- The turning carrier of a benchtop rotator: microplate nests sit on both faces, and a stub axle at each end carries it.
- Datum: centre of the plate; x is the rotation axis, which lies in the plate's mid-plane.
- Stub axles: shoulders at x = ±127.5. Each has a tongue 8 mm wide reaching 1.2 mm inward, and M3 threads 4.5 and 11 mm in from the shoulder on the axis, and 7.75 mm in at y = -5.5.
- Nests: centred at x = ±61.5, back to back. Their walls reach y = ±65.2. Shared 2 mm rivets at ±18 in x and ±45 in y from each centre.
- Load: 7.5 N at each nest centre, turning over continuously; torque up to 0.9 N m, when a plate is changed.
- Sag: under 0.5 mm, as the plates pass the base closely.
- Everything stays within 80 mm of the axis. Hands push on the long edge to release it.
- Washed often. 1,000 a year.

Sag sets the thickness. At 2.5 mm, aluminium bends 0.3 mm under 7.5 N at each nest; at 1.5 mm it would bend 1.4 mm. Steel of the same thickness would weigh nearly three times as much, so the plate is 5052 aluminium, anodised to stand washing.

A flat shape with only through holes suits laser cutting, with no bends. The plate is 255 mm long, to the two shoulders, and 134 mm wide, so it backs the nest walls and still keeps well inside the 80 mm sweep. Its corners have a 10 mm radius because hands take hold of it. Laser cutting leaves sharp edges, and hands push on the long ones, so the outline has a 0.3 mm edge break on both faces, cut ahead of anodising so that the coating covers it. The notches stay plain, as the stubs' tongues fill them.

Each end has a notch 8.6 mm wide and 1.5 mm deep, which clears the stub's tongue by 0.3 mm all round. The three 3.2 mm holes behind it take the M3 screws. Eight 2.2 mm holes take the rivets, and each rivet holds a nest on both faces.

The part in FreeCAD (millimetres):

```python
"""Holder plate."""

import FreeCAD as App
import Part
from FreeCAD import Vector

HOLDER_L, HOLDER_W, HOLDER_T, HOLDER_R = 255, 134, 2.5, 10
EDGE_BREAK = 0.3  # on the outline, where hands push
STATION_PITCH = 123
TONGUE_W = 8
TONGUE_L = 1.2
NOTCH_PLAY = 0.3
STUB_HOLES = [(4.5, 0), (11, 0), (7.75, -5.5)]
RIVET_HOLE = 2.2
RIVETS = [(x, y) for x in (-18, 18) for y in (-45, 45)]  # between the wells


def hole(x, y, diameter):
    return Part.makeCylinder(diameter / 2, 2 * HOLDER_T, Vector(x, y, -HOLDER_T))


plate = Part.makeBox(HOLDER_L, HOLDER_W, HOLDER_T, Vector(-HOLDER_L / 2, -HOLDER_W / 2, -HOLDER_T / 2))
corners = [e for e in plate.Edges if abs(e.Length - HOLDER_T) < 1e-6]
plate = plate.makeFillet(HOLDER_R, corners)
outline = [e for e in plate.Edges if abs(e.CenterOfMass.z) > HOLDER_T / 4]  # round both faces
plate = plate.makeChamfer(EDGE_BREAK, outline)

cuts = []
notch_l = 2 * (TONGUE_L + NOTCH_PLAY)
notch_w = TONGUE_W + 2 * NOTCH_PLAY
for side in (-1, 1):
    corner = Vector(side * HOLDER_L / 2 - notch_l / 2, -notch_w / 2, -HOLDER_T)
    cuts.append(Part.makeBox(notch_l, notch_w, 2 * HOLDER_T, corner))
    cuts += [hole(side * (HOLDER_L / 2 - x), y, 3.2) for x, y in STUB_HOLES]
    cuts += [hole(side * STATION_PITCH / 2 + x, y, RIVET_HOLE) for x, y in RIVETS]

result = plate.cut(cuts)
Part.show(result)
```
